- Purpose: keep the water thrown by a spinning 228 mm disc brush under a cleaning robot.
- Datum: the brush axis and the floor.
- It goes round the outside of a steel rim of 120 mm outer radius, which covers 190 degrees and stands from 44 to 64 mm above the floor.
- The rim has M4 threads 54 mm up, at 0, 42 and 84 degrees each way from its middle. A steel strip, 16 high, clamps the guard from outside.
- The deck's underside is at 64 mm and overhangs the rim by 2 mm.
- The deck rides on the bristles, so it sinks as they wear.
- Detergent, grit, and now and then a kerb.
- 600 a year.

Because the deck sinks with wear, the lower edge will sooner or later rub on the floor, so the guard has to bend. EPDM sheet does, and it stands detergent.

The lower edge hangs 3 mm above the floor with new bristles: near enough to hold the spray, yet clear at first. The upper edge stops at 62 mm, 2 below the deck's overhang. That makes a strip 59 mm high, and it follows the rim's full 190 degrees. At 3 mm thick it stands up by itself under the clamp and still folds over a kerb.

Flat, it is a plain rectangle with five holes. A steel-rule die cuts outline and holes in one stroke. The strip needs no forming: it bends round the rim by hand, and the screws and the steel strip hold it there. The holes are 4.5 mm for the M4 screws, in line with the rim's threads.

The model, in CadQuery:

```python
"""Splash guard."""

import cadquery as cq

CLEAR = {3: 3.4, 4: 4.5, 5: 5.5, 6: 6.6, 8: 9}  # clearance holes, ISO 273
DECK_Z = 64
GUARD_R = 116
GUARD_T = 3
GUARD_HALF = 95
GUARD_SCREW_Z = 54
GUARD_SCREWS = (-84, -42, 0, 42, 84)
BAND_T = 4

radius = GUARD_R + BAND_T
t = GUARD_T
low = 3
high = DECK_Z - 2
half = GUARD_HALF
d = CLEAR[4]
screws = GUARD_SCREWS
screw_z = GUARD_SCREW_Z

strip = (
    cq.Workplane("XZ")
    .moveTo(radius, low)
    .lineTo(radius + t, low)
    .lineTo(radius + t, high)
    .lineTo(radius, high)
    .close()
    .revolve(2 * half, (0, 0, 0), (0, 1, 0))
    .rotate((0, 0, 0), (0, 0, 1), 90 - half)
)

screw_hole = (
    cq.Workplane("XZ", origin=(0, 0, screw_z))
    .circle(d / 2)
    .extrude(-(radius + 2 * t))
)
for angle in screws:
    strip = strip.cut(screw_hole.rotate((0, 0, 0), (0, 0, 1), -angle))

result = strip
```
